An adult lies on this upper half of a backboard while a machine on an arch presses the chest with 550 N; the arch holds on by a crosswise 8 mm pin at each end of the board, with 275 N upward on each pin and 425 N at peaks. Measured from the floor and the board's middle, the pins lie at x = ±236 mm, z = 78 mm, the hook on each is 36 mm wide, and the arch's feet have openings 71 mm wide; ribs in each foot hang down to z = 90 mm with their outer faces at x = 239.7 mm, and the board must catch behind them so that the foot can't spread. A ribbed lower skin, 3.6 mm thick, closes the board against fluids, with the underside of its rim 9 mm above the floor in the middle and about 67 mm at the pins. The board may be 260 mm deep, it is washed often, and 1,500 are needed a year.

The pins' pull bends the board with 275 x 0.236 = 65 N·m in the middle. Glass-filled PBT keeps its stiffness when wet, and moulding gives skin and ribs in one shot. The wall is 3.8 mm, backed by three long ribs and seven cross ribs that the lower skin is welded to.

The top rises from 26 mm in the middle to 90 mm at the ends, so the back lies low and the pins are still covered. Each end is a tongue 68 mm wide with a 39 mm fork, which leaves the hook 1.5 mm a side. A pin passes four 3.8 mm walls; even if the two beside the hook take it all, that is 425 / (2 x 3.8 x 8) = 7 MPa at the peak. Its holes are 7.95 mm, reamed in line after moulding for a press fit.

Lips on the prongs start at x = 240 mm, 0.3 mm behind the feet's ribs. Round the underside a 1.3 mm skirt hides the joint and leaves the lower skin 0.8 mm all round to vibrate in as it is welded.

The part in build123d (millimetres):

```python
"""Board deck."""

import math
from functools import cache
from build123d import *

DRAFT = 0.6  # least draft of moulded walls, degrees
LEAN = math.tan(math.radians(DRAFT))
FAR = 120  # beyond the deepest moulding
PIN_AT = (236, 78)
PIN_D = 8
BOARD_TOP = [(0, 26), (60, 29), (110, 38), (150, 52), (195, 71), (214, 81.5), (232, 88), (244, 89.9), (256, 90)]
BOARD_UNDER = [(0, 9), (60, 11.5), (110, 20), (150, 31.5), (195, 50), (214, 60), (232, 67), (255, 68)]
BOARD_HALF, SHOULDER_X, SHOULDER_Y, BOARD_WALL, BOARD_EDGE = 114.5, 206, 78, 3.8, 5
TONGUE_X, TONGUE_W, FORK_X, FORK_W = 243.5, 70, 227, 39
LIP_X = 240
LIP_W = 60
LIP_RAMP = (2, 3.5)
LIP_TOP = 97
SOLE_T, SKIRT, WELD_STROKE = 3.6, 1.3, 0.8  # the sole is welded to a ledge behind the deck's skirt
BOARD_RIBS_Y, BOARD_RIBS_X = (0, 52), (0, 45, 85, 185)


def peg(tip, root, d, draft=DRAFT):
    """A boss or core pin: d across at its tip, and wider by its draft toward the root."""
    way = Vector(root) - Vector(tip)
    plane = Plane(tip, z_dir=way)
    if not draft:
        return Solid.make_cylinder(d / 2, way.length, plane)
    return Solid.make_cone(d / 2, d / 2 + way.length * math.tan(math.radians(draft)), way.length, plane)


def rib(a, b, root, thick):
    """A rib whose free edge runs from a to b; it thickens by its draft along the vector root."""
    a, b, root = Vector(a), Vector(b), Vector(root)
    along = (b - a).normalized()
    across = along.cross(root).normalized()
    rings = [Wire.make_polygon([p + root * k + along * (i * grow) + across * (j * (thick / 2 + grow)) for p, i, j in ((a, -1, -1), (b, 1, -1), (b, 1, 1), (a, -1, 1))])
             for k, grow in ((0, 0), (1, root.length * LEAN))]
    return Solid.make_loft(rings, ruled=True)


def prism(points, way):
    return Solid.extrude(Face(Wire.make_polygon(points)), way)


@cache
def below(line, lift=0.0):
    """All under the board's top or underside, or under that line lifted."""
    points = [(x, z + lift * (1 + x / 1500)) for x, z in line]
    with BuildPart() as under:
        with BuildSketch(Plane.XZ):
            with BuildLine():
                Spline([(-x, z) for x, z in points[:0:-1]] + points)
                x, z = points[-1]
                Polyline((x, z), (x + 30, z), (x + 30, -40), (-x - 30, -40), (-x - 30, z), (-x, z))
            make_face()
        extrude(amount=FAR + 30, both=True)
    return under.part


def board_plan(inset=0.0):
    with BuildSketch() as plan:
        with BuildLine():
            ThreePointArc((-SHOULDER_X, SHOULDER_Y), (0, BOARD_HALF), (SHOULDER_X, SHOULDER_Y))
            for s in (-1, 1):
                Polyline([(s * x, y) for x, y in ((SHOULDER_X, SHOULDER_Y), (SHOULDER_X, TONGUE_W / 2), (TONGUE_X + 9, TONGUE_W / 2), (TONGUE_X + 9, 0))])
            mirror(about=Plane.XZ)
        make_face()
        corners = plan.vertices().filter_by(lambda v: abs(abs(v.X) - SHOULDER_X) < 0.1)
        fillet(corners, 11)
        if inset:
            offset(amount=-inset)
    return plan.sketch


def board_prism(inset=0.0):
    """The plan, rising with draft."""
    with BuildPart() as column:
        for z in (0, 100):
            with BuildSketch(Plane.XY.offset(z)):
                add(board_plan(inset + z * LEAN))
        loft(ruled=True)
    return column.part


def forks(inset=0.0):
    cuts = []
    for s in (-1, 1):
        cuts += [rib((s * (FORK_X - inset), 0, 60), (s * 270, 0, 60), (0, 0, 40), FORK_W + 2 * inset), rib((s * (TONGUE_X - inset), 0, 60), (s * 270, 0, 60), (0, 0, 40), 2 * TONGUE_W)]
    return cuts


def tongue_lips():
    """They stand up inside the legs; the ramp draws a spread leg in as it comes down."""
    (run, rise), foot, end = LIP_RAMP, LIP_TOP - 10, TONGUE_X + 2
    side = [(LIP_X - 0.1, foot), (LIP_X, LIP_TOP - rise), (LIP_X + run, LIP_TOP), (end, LIP_TOP), (end, foot)]
    lip = prism([(x, -LIP_W, z) for x, z in side], (0, 2 * LIP_W, 0)) & rib((LIP_X - 2, 0, LIP_TOP + 1), (end + 2, 0, LIP_TOP + 1), (0, 0, -12), LIP_W)
    return [lip, lip.rotate(Axis.Z, 180)]


@cache
def deck_body(inset=0.0):
    with BuildPart() as deck:
        add(board_prism(inset) & below(tuple(BOARD_TOP), -inset))
        top = deck.faces().filter_by(lambda f: f.normal_at().Z > 0.5)
        fillet(top.edges().filter_by(lambda e: abs(e.center().X) < TONGUE_X + 3), BOARD_EDGE - inset)
        if not inset:
            add(tongue_lips())
        add(forks(inset), mode=Mode.SUBTRACT)
    return deck.part


@cache
def sole_plate(inset=SKIRT + WELD_STROKE):
    """The sole's plan, or that of its rebate in the deck, from the floor up to the weld."""
    return (board_prism(inset) & below(tuple(BOARD_UNDER), SOLE_T)) - forks(inset)


def board_ribs(tip, root, thick):
    """The grid of ribs, between the heights of their free edges and of their roots."""
    way, ribs = (0, 0, root - tip), []
    for s in (-1, 1):
        ribs += [rib((-250, s * y, tip), (250, s * y, tip), way, thick) for y in BOARD_RIBS_Y if y or s > 0]
        ribs += [rib((s * x, -FAR, tip), (s * x, FAR, tip), way, thick) for x in BOARD_RIBS_X if x or s > 0]
    return ribs


@cache
def deck_room():
    """The hollow under the deck, less the ledge and the ribs that the sole is welded to."""
    return deck_body(BOARD_WALL) - board_ribs(0, 95, 1.7) + sole_plate(SKIRT)


@cache
def deck_moulding():
    with BuildPart() as deck:
        add(deck_body())
        add(deck_room(), mode=Mode.SUBTRACT)
        add(below(tuple(BOARD_UNDER)), mode=Mode.SUBTRACT)
    return deck.part


with BuildPart() as deck:
    add(deck_moulding())
    add([peg((x, -TONGUE_W, PIN_AT[1]), (x, TONGUE_W, PIN_AT[1]), PIN_D - 0.05, 0) for x in (-PIN_AT[0], PIN_AT[0])], mode=Mode.SUBTRACT)

result = deck.part
```
